Grippers bolt to this part, the end of a robot arm. Its outer face follows ISO 9409-1-50-4-M6: 63 pilot, 31.5 recess, four M6 on a 50 circle, one 6 mm pin hole. Call that face z = 0; all else lies below it, in mm.

It stands on a crown, 83.9 across, whose top is at z = -33.5. The crown has M3 threads at radius 38, every 45° except 225°, where a 4 mm pin stands 4 proud at radius 36.5. A clear ring round the crown ends 0.05 short of z = -35 and can't take load. In a step in its top, against the crown, lies an O-ring of 1.5 cord, which a flat face at z = -35 must squeeze to keep coolant out. A 65 round circuit board inside has its top at -31.4 and needs 15 free above it for plugs and cable loops.

Two 8-pin and one 6-pin M8 screw-in sockets, 9 long behind their shoulders, must face sideways and connect to that board. Loads: 12 kg, 100 off the face, with up to 101 N m of twist. Coolant splash. 300 a year.

The pilot must run true to the crown, so I turn the part from 6061, 91 across, and mill only the holes and flats. An 84 recess, 1.5 deep, centres it on the crown.

Inside is a 66 room for the board. It ends at z = -15, which gives 16.4 above the board. The M6 holes are drilled 10.8 deep for 9 of thread, so 4.2 of metal keeps them closed against coolant.

Both 8-pin sockets stand on one flat, 40 from the axis and 20 apart. The bus socket sits in a 13 mm well in a second flat. All three holes run through into the room. An eighth screw's counterbore would reach radius 41.2 and break through the first flat, so the dowel hole goes there. The seven M3×25 screws sit in counterbores outside the pilot, with their seats at z = -13, and can be reached once the gripper is off.

The part in CadQuery (millimetres):

```python
"""Tool flange. The outer face, the brief's z = 0, lies at z = 220 here; +z points toward the gripper."""

import math
import cadquery as cq

TOOL = 220  # height of the outer face
PITCH = {2: 0.4, 3: 0.5, 4: 0.7, 5: 0.8, 6: 1, 8: 1.25, 12: 1.75}
CORE = {2: 1.6, 3: 2.5, 4: 3.3, 5: 4.2, 6: 5, 8: 6.8}
CLEAR = {2: 2.4, 3: 3.4, 4: 4.5, 5: 5.5, 6: 6.6, 8: 9, 12: 13.5}
SINK = {3: 6.5, 4: 8}  # counterbores
SLIP = 0.03
LEAD_IN = 0.5
LIGHT_Z = 180
LIGHT_T = 5
FLANGE_D = 91
FLANGE_Z = 212
FLANGE_SCREW_R = 38
FLANGE_SCREW_SEAT = 207
FLANGE_LAND_D, FLANGE_LAND_H = 73, 0.5  # the low step round the pilot
CROWN_D = 84
CROWN_TOP = 186.5
CROWN_DOWEL_R = 36.5
ISO_PILOT, ISO_PCD, ISO_RECESS, ISO_DEEP, ISO_PIN, ISO_THREAD, ISO_MOUTH = 63, 50, 31.5, 6, 6, 9, 7  # ISO 9409-1-50-4-M6
TOOL_ROOM_D = 66
TOOL_ROOM_Z = 205
PORT_ANGLE, PORT_FLAT, PORT_APART, PORT_Z, PORT_THREAD, PORT_WALL = 225, 40, 20, 198, 8, 11
BUS_ANGLE, BUS_FLAT, BUS_WELL_D, BUS_WELL = 157.5, 43.5, 13, 5
DOWEL_D = 4
DOWEL_L = 10
DOWEL_IN = 6
DOWEL_OUT = DOWEL_L - DOWEL_IN + 1


def ring(r, n, start=0):
    """n points on a circle."""
    return [(r * math.cos(a), r * math.sin(a)) for a in (math.radians(start + 360 * k / n) for k in range(n))]


def drill_depth(m, thread):
    return thread + 1.5 * PITCH[m] + 0.3


def pegs(z, points, d, height):
    """Upright cylinders from height z, downward if the height is negative."""
    return cq.Workplane("XY", origin=(0, 0, z)).pushPoints(points).circle(d / 2).extrude(height)


def side_drill(angle, flat, across, d, deep):
    """Cylinders reaching inward from a flat on the rim."""
    return (
        cq.Workplane("YZ", origin=(flat, 0, PORT_Z))
        .pushPoints([(y, 0) for y in across])
        .circle(d / 2)
        .extrude(-deep)
        .rotate((0, 0, 0), (0, 0, 1), angle)
    )


FLAT_FROM = LIGHT_Z + LIGHT_T + 3
FLANGE_SCREWS = ring(FLANGE_SCREW_R, 8, PORT_ANGLE)[1:]
CROWN_DOWEL = ring(CROWN_DOWEL_R, 1, PORT_ANGLE)
ISO_HOLES, ISO_PIN_HOLE = ring(ISO_PCD / 2, 4), ring(ISO_PCD / 2, 1, PORT_ANGLE)


def flange_profile():
    r, p, c, low = FLANGE_D / 2, ISO_PILOT / 2 - SLIP / 2, LEAD_IN, LIGHT_Z + LIGHT_T
    return [(0, TOOL_ROOM_Z), (TOOL_ROOM_D / 2, TOOL_ROOM_Z), (TOOL_ROOM_D / 2, CROWN_TOP), (CROWN_D / 2, CROWN_TOP), (CROWN_D / 2, low),
            (r, low), (r, FLANGE_Z - 1), (r - 1, FLANGE_Z),
            (FLANGE_LAND_D / 2 + FLANGE_LAND_H, FLANGE_Z), (FLANGE_LAND_D / 2, FLANGE_Z + FLANGE_LAND_H), (p, FLANGE_Z + FLANGE_LAND_H), (p, TOOL - 1), (p - 1, TOOL),
            (ISO_RECESS / 2 + c, TOOL), (ISO_RECESS / 2, TOOL - c), (ISO_RECESS / 2, TOOL - ISO_DEEP), (0, TOOL - ISO_DEEP)]


flange = cq.Workplane("XZ").polyline(flange_profile()).close().revolve(360, (0, 0, 0), (0, 1, 0))

# flats for the ports
for angle, flat in ((PORT_ANGLE, PORT_FLAT), (BUS_ANGLE, BUS_FLAT)):
    flange = flange.cut(
        cq.Workplane("XY", origin=(flat, 0, FLAT_FROM))
        .box(20, FLANGE_D, 40, centered=(False, True, False))
        .rotate((0, 0, 0), (0, 0, 1), angle)
    )

# tool threads and pin hole, with their countersunk mouths
mouth = cq.Solid.makeCone(ISO_MOUTH / 2, 0, ISO_MOUTH / 2, cq.Vector(0, 0, 0), cq.Vector(0, 0, -1))
flange = (
    flange.cut(pegs(TOOL, ISO_HOLES, CORE[6], -drill_depth(6, ISO_THREAD)))
    .cut(pegs(TOOL, ISO_HOLES, 6, -ISO_THREAD))
    .cut(pegs(TOOL, ISO_PIN_HOLE, ISO_PIN, -(ISO_DEEP + 1)))
)
for x, y in ISO_HOLES + ISO_PIN_HOLE:
    flange = flange.cut(cq.Workplane(obj=mouth.moved(cq.Location(cq.Vector(x, y, TOOL)))))

# counterbored flange screws and the crown's dowel
flange = (
    flange.cut(pegs(FLANGE_SCREW_SEAT, FLANGE_SCREWS, CLEAR[3], CROWN_TOP - FLANGE_SCREW_SEAT))
    .cut(pegs(FLANGE_SCREW_SEAT, FLANGE_SCREWS, SINK[3], 30))
    .cut(pegs(CROWN_TOP, CROWN_DOWEL, DOWEL_D, DOWEL_OUT))
)

# ports
flange = (
    flange.cut(side_drill(PORT_ANGLE, PORT_FLAT, [-PORT_APART / 2, PORT_APART / 2], PORT_THREAD, PORT_WALL))
    .cut(side_drill(BUS_ANGLE, BUS_FLAT - BUS_WELL, [0], PORT_THREAD, PORT_WALL))
    .cut(side_drill(BUS_ANGLE, BUS_FLAT, [0], BUS_WELL_D, BUS_WELL))
)

result = flange
```
